Two vacuum capacitors lie side by side in a 13.56 MHz matching box, and up to 31.6 A rms must pass from the rear end of the first to the front flange of the second, at about 310 V rms to earth. From the centre of the first one's rear face, where an M6 screw also holds a 2 mm bracket, the second one's front flange is centred 139 mm to the right and 140 mm forward at the same height; it lies behind another 2 mm bracket, and its two nearest M4 screws are 124.9 mm to the right, 14.1 mm above and below centre. The first capacitor is 73 mm in diameter, with an earthed bracket 76 mm wide at its front; the second is 55 mm in diameter and reaches kilovolts at its rear end. Yearly need: 200.

The strap starts behind one capacitor and ends in front of the other, so it is folded into a Z that passes between them. It is 2 mm copper, laser cut and bent.

The middle leg runs 18 mm from the earthed bracket and 53 mm from the second capacitor. The larger gap faces the end that reaches kilovolts; the smaller one has only 310 V across it.

Its width of 42 mm takes both M4 screws, 28.3 mm apart, with 4.6 mm of copper outside each hole. Using both spreads the current over the flange. The M6 screw has an 8 mm hole, which takes up differences in how the capacitors lie.

The silver plating is 20 µm, over the 17 µm skin depth. The path is about 270 mm, or 6.5 squares; at 0.9 milliohm per square, shared by two faces, it loses 31.6² × 0.0029 = 2.9 W.

The model, in build123d:

```python
"""Link strap. From the rear end of the first capacitor, C1, to two screws of the front flange of the second, C2.

The origin is on C1's axis, 2 mm behind its rear face, at the back of the bracket there. x points right, y to the rear, z up.
"""

from build123d import *

PANEL_T = 4
C1_X = -37
C2_X = 102
AXIS_Z = 77
T = 2  # sheet, and its inside bend radius
DIVIDER_Y = 78
CLEAR = {3: 3.4, 4: 4.5, 5: 5.5}
CAP_Y, CAP_PCD = DIVIDER_Y + 69, 40  # driven flanges
SETTING = {5: 7, 6: 8}  # roomy holes, so that a capacitor's fixed end is bolted without strain
C1_L = 140
STRAP_W = 30
LINK_W = 42
LINK_X = 20
CORNER = 6
LUG_END = 8
UP = Rot()
FRONT = Rot(90, 0, 0)


def lifted(places, z, turn=UP):
    return [p * Pos(0, 0, z) * turn for p in places]


CAPS = [Pos(x, CAP_Y, AXIS_Z) * FRONT for x in (C1_X, C2_X)]
CAP_HOLES = PolarLocations(CAP_PCD / 2, 4, 135).local_locations
LINK_AT = Pos(C1_X, CAP_Y + C1_L + T, AXIS_Z)


def holes(at, places, d, depth=PANEL_T):
    """Holes at places of the product, in the piece that stands at `at`."""
    with Locations(*[at.inverse() * p for p in places]):
        Hole(d / 2, depth)


def folded(plane, width, *corners, t=T, r=None):
    """Sheet folded square along a middle line, with an inside radius of r or one thickness."""
    with BuildPart() as sheet:
        with BuildSketch(plane):
            with BuildLine(mode=Mode.PRIVATE) as middle:
                here, *bends, end = map(Vector, corners)
                for corner, after in zip(bends, [*bends[1:], end]):
                    into, out = (((r or t) + t / 2) * leg.normalized() for leg in (corner - here, after - corner))
                    Line(here, corner - into)
                    here = corner + out
                    TangentArc(corner - into, here, tangent=into)
                Line(here, end)
            for side in (Side.LEFT, Side.RIGHT):
                make_face(middle.wire().offset_2d(t / 2, side=side).edges())
        extrude(amount=width / 2, both=True)
    return sheet.part


def round_ends(builder, across, along, radius=CORNER):
    """Rounds the corners at both ends of a conductor, against corona."""
    corners = builder.edges().filter_by(across).group_by(along)
    fillet(corners[0] + corners[-1], radius)


step, end, front = LINK_X - C1_X, C2_X + CAP_HOLES[0].position.X - C1_X, -(C1_L + 2.5 * T)
with BuildPart() as strap:
    add(folded(Plane.XY, LINK_W, (-STRAP_W / 2, T / 2), (step, T / 2), (step, front), (end + LUG_END, front)))
    round_ends(strap, Axis.Y, Axis.X)
    holes(UP, [FRONT], SETTING[6])
    holes(LINK_AT, lifted([CAPS[1] * p for p in CAP_HOLES[:2]], T), CLEAR[4])

result = strap.part
```
